Please design the second-hand grip for a 6 kg plastic welder. It points straight out from the hot barrel, and the user wears gloves.

Distances are from the barrel's axis, along the grip:
- A steel stud, 10 diameter, runs from 36 to 80. From 65 to 75 it has two flats, 8 apart; its last 5 mm are full round again. The grip must hold it for good.
- The stud screws into a fixed block whose outer face is at 53. Turning the grip clamps it at any angle round the barrel, with 3 N m by hand. The grip must not touch the block when tight.
- The metal round the barrel gets hot, so the hand must not slide toward it.

The hand may load it with 100 N in any direction, out to its far end. Sites are dusty, 0 to 40 °C. Quantity: 3,000 a year.

I mould the grip in PA6-GF30 round the stud, whose flats then carry the 3 N m. It starts at 56 mm, 3 clear of the block, so the stud clamps before the grip can touch.

A 60 mm flange at the inner end stops the hand. The grip swells from 29 mm at the necks to 33.5 in the middle, and a 39.5 mm bead ends it at 184. Fourteen flutes, 1 mm deep, keep a glove from slipping while it turns.

Solid, it would sink and take long to cool. A core from the open outer end leaves walls of about 2 to 5 mm between the necks, and a post round the stud, with 3 mm over the stud's end. Four ribs tie the post to the wall, because the stud's bending has to reach the grip there. With 100 N at the end, the inner neck sees 11.7 N m, about 8 MPa.

The part in CadQuery (millimetres):

```python
"""Side handle. z = 0 is its inner end, 56 from the barrel's axis, and z points outward."""

import math
import cadquery as cq

STUD_TIP = 36
HANDLE_START, HANDLE_L, HANDLE_FLANGE_D, HANDLE_NECK_D, HANDLE_D, HANDLE_END_D, HANDLE_BORE = 56, 128, 60, 29, 33.5, 39.5, 25
HANDLE_NECKS, FLUTES, FLUTE_L, FLUTE_DEPTH, FLUTE_FLOOR, FLUTE_SLOPE = (11, 116), 14, 90, 1, 1.2, 40
STUD_D = 10
STUD_L = 44
DOG_D = 7
DOG_L = 4
STUD_FLATS = 8
STUD_FLAT_L = 10
LEAD_IN = 0.5
WALL = 3


def half_section(*profile):
    """The sketch of a round piece, to be revolved about z; the profile's points are (diameter, z)."""
    return cq.Workplane("XZ").polyline([(d / 2, z) for d, z in profile]).close()


def rims(piece, *sizes):
    """The circular edges of a piece at each (diameter, z)."""
    return piece.edges("%CIRCLE").filter(
        lambda edge: any(abs(2 * edge.radius() - d) < 0.002 and abs(edge.Center().z - z) < 0.002 for d, z in sizes)
    )


def make_handle_stud():
    dog = DOG_D - 0.2
    stud = half_section(
        (0, 0), (dog, 0), (dog, DOG_L), (STUD_D, DOG_L + (STUD_D - dog) / 2), (STUD_D, STUD_L), (0, STUD_L)
    ).revolve(360, (0, 0, 0), (0, 1, 0))
    stud = rims(stud, (dog, 0)).chamfer(LEAD_IN)
    # flats key it into the moulding
    flats = (
        cq.Workplane("XY", origin=(0, 0, STUD_L - STUD_FLAT_L))
        .rarray(STUD_FLATS + 2, 1, 2, 1)
        .box(2, STUD_D, STUD_FLAT_L)
    )
    return stud.cut(flats)


def flute():
    """A groove with sloping flanks and round ends that follows the handle's belly."""
    middle, span = sum(HANDLE_NECKS) / 2, HANDLE_NECKS[1] - HANDLE_NECKS[0]
    sag = (HANDLE_D - HANDLE_NECK_D) / 2 * (FLUTE_L / span) ** 2

    def section(z, surface, depth):
        floor, over = FLUTE_FLOOR / 2 * depth / FLUTE_DEPTH, 0.2
        flank = [(surface - depth, floor), (surface + over, floor + (depth + over) / math.tan(math.radians(FLUTE_SLOPE)))]
        points = [(x, y, middle + z) for x, y in flank] + [(x, -y, middle + z) for x, y in flank[::-1]]
        return cq.Wire.makePolygon([cq.Vector(*p) for p in points], close=True)

    low = HANDLE_D / 2 - sag
    run = cq.Solid.makeLoft([section(side * FLUTE_L / 2, low if side else HANDLE_D / 2, FLUTE_DEPTH) for side in (-1, 0, 1)])
    ends = [
        cq.Solid.makeLoft([
            section(side * (FLUTE_L / 2 + on), low - on / 12, share * FLUTE_DEPTH)
            for on, share in ((0, 1), (1.5, 0.7), (2.5, 0.1))
        ])
        for side in (-1, 1)
    ]
    return run.fuse(*ends)


def handle_core():
    """The handle's hollow, round the post that holds the stud and its four ribs"""
    post, root = STUD_TIP + STUD_L - HANDLE_START + WALL, HANDLE_BORE - 2.4
    core = half_section(
        (0, post), (STUD_D + 5, post), (STUD_D + 6, WALL), (root, WALL),
        (HANDLE_BORE, HANDLE_L - 1), (HANDLE_BORE + 2, HANDLE_L), (0, HANDLE_L),
    ).revolve(360, (0, 0, 0), (0, 1, 0))
    core = rims(core, (STUD_D + 5, post), (STUD_D + 6, WALL), (root, WALL)).fillet(1)
    rib = cq.Workplane("XY").rect(2 * HANDLE_BORE, 2.2).extrude(post - 2, taper=0.8)
    for angle in (45, 135):
        core = core.cut(rib.rotate((0, 0, 0), (0, 0, 1), angle))
    return core


neck, end, flange, (first, last) = HANDLE_NECK_D / 2, HANDLE_END_D / 2, HANDLE_FLANGE_D / 2, HANDLE_NECKS
handle = (
    cq.Workplane("XZ")
    .moveTo(0, 0)
    .lineTo(flange, 0.7)
    .lineTo(flange, 3.3)
    .lineTo(20, 4)
    .radiusArc((neck, first), 7)
    .threePointArc((HANDLE_D / 2, (first + last) / 2), (neck, last))
    .lineTo(neck, HANDLE_L - 5)
    .lineTo(end, HANDLE_L - 4.2)
    .lineTo(end, HANDLE_L)
    .lineTo(0, HANDLE_L)
    .close()
    .revolve(360, (0, 0, 0), (0, 1, 0))
)
handle = rims(handle, (HANDLE_FLANGE_D, 0.7), (HANDLE_FLANGE_D, 3.3)).fillet(1.2)
handle = rims(handle, (HANDLE_NECK_D, HANDLE_L - 5), (HANDLE_END_D, HANDLE_L - 4.2), (HANDLE_END_D, HANDLE_L)).fillet(2)

groove = flute()
for i in range(FLUTES):
    handle = handle.cut(cq.Workplane(obj=groove.rotate(cq.Vector(0, 0, 0), cq.Vector(0, 0, 1), (i + 0.5) * 360 / FLUTES)))
handle = handle.cut(handle_core())
handle = handle.cut(make_handle_stud().translate((0, 0, STUD_TIP - HANDLE_START)))

result = handle
```
